- Two of these, glued round an aeroplane's tail boom, make the saddle for a video transmitter. 6,000 a year.
- Boom: tube Ø20, level, with a lead hole Ø5 in its top. Distances below are along the boom from that hole, in mm.
- Transmitter: 30 wide, 48 long, 14 high, 36 g with its aerial. It lies flat above the boom, from 62 to 14 ahead of the hole.
- Two cable ties, 2.5 wide, go round transmitter and saddle at 33 and 19 ahead of the hole.
- The lead, three thin cores, rises from the hole and turns forward into the transmitter's rear. A silicone sleeve, Ø5 and 14 long, lines the hole and stands 12 above the tube, inside the saddle.
- Landing shocks of 10 g; outdoors, over grass.

A 36 g transmitter at 10 g pulls with only 3.5 N, so foam is strong enough, and it fits the tube without clamps. The saddle splits on the boom's upright centre plane, where each half draws straight out of its tool.

Each half is 74 mm long with the lead's passage exactly at mid-length, on the joint. Turned end for end, the same piece therefore fits the other side, and one tool makes both.

The bore is 20.1 mm, which leaves a thin bond line. The top is flat, 13 mm above the tube and 44 mm wide over both halves, so the transmitter has foam under its full width. Its front 25 mm overhang, and both ties sit on the part that is supported. A radius of 11 mm along the lower edge lets the ties pull round without cutting in. The passage for the lead is 6 mm wide.

The part in OpenSCAD (millimetres):

```openscad
// Boom block. The lead hole is at y = 0 and the boom's axis at z = 61; of BLOCK_Y only the length counts.

$fn = 96;
eps = 0.01;

GLUE = 0.1; // bond line round what is let into foam
BOOM_Z = 61;
BOOM_D = 20;
BLOCK_Y = [715, 789];
BLOCK_HALF = 22;
BLOCK_Z = [45, 84];
BLOCK_STEP = 73;
BLOCK_KEEL = 11;
BLOCK_ROUND = 3;
LEAD_R = 3;

function length(pair) = pair[1] - pair[0];

function arc(centre, r, from, to, steps = 24) = [
    for (i = [0 : steps])
        let (a = from + (to - from) * i / steps)
            centre + r * [cos(a), sin(a)]
];

// the side leans out by 1 mm between the keel and the step
lean = atan2(1, BLOCK_STEP - BLOCK_Z[0]);
keel_centre = [
    BLOCK_HALF - 3 + BLOCK_KEEL * tan(lean) - BLOCK_KEEL / cos(lean),
    BLOCK_Z[0] + BLOCK_KEEL
];

module profile() {
    difference() {
        polygon(concat(
            [[0, BLOCK_Z[0]]],
            arc(keel_centre, BLOCK_KEEL, -90, -lean),
            [[BLOCK_HALF - 2, BLOCK_STEP], [BLOCK_HALF, BLOCK_STEP]],
            arc([BLOCK_HALF - BLOCK_ROUND, BLOCK_Z[1] - BLOCK_ROUND], BLOCK_ROUND, 0, 90),
            [[0, BLOCK_Z[1]]]
        ));
        translate([0, BOOM_Z])
            circle(BOOM_D / 2 + GLUE / 2);
    }
}

difference() {
    rotate([90, 0, 0])
        linear_extrude(length(BLOCK_Y), center = true)
            profile();
    // lead hole, from the boom's axis up through the top
    translate([0, 0, BOOM_Z])
        cylinder(r = LEAD_R, h = 40);
}
```
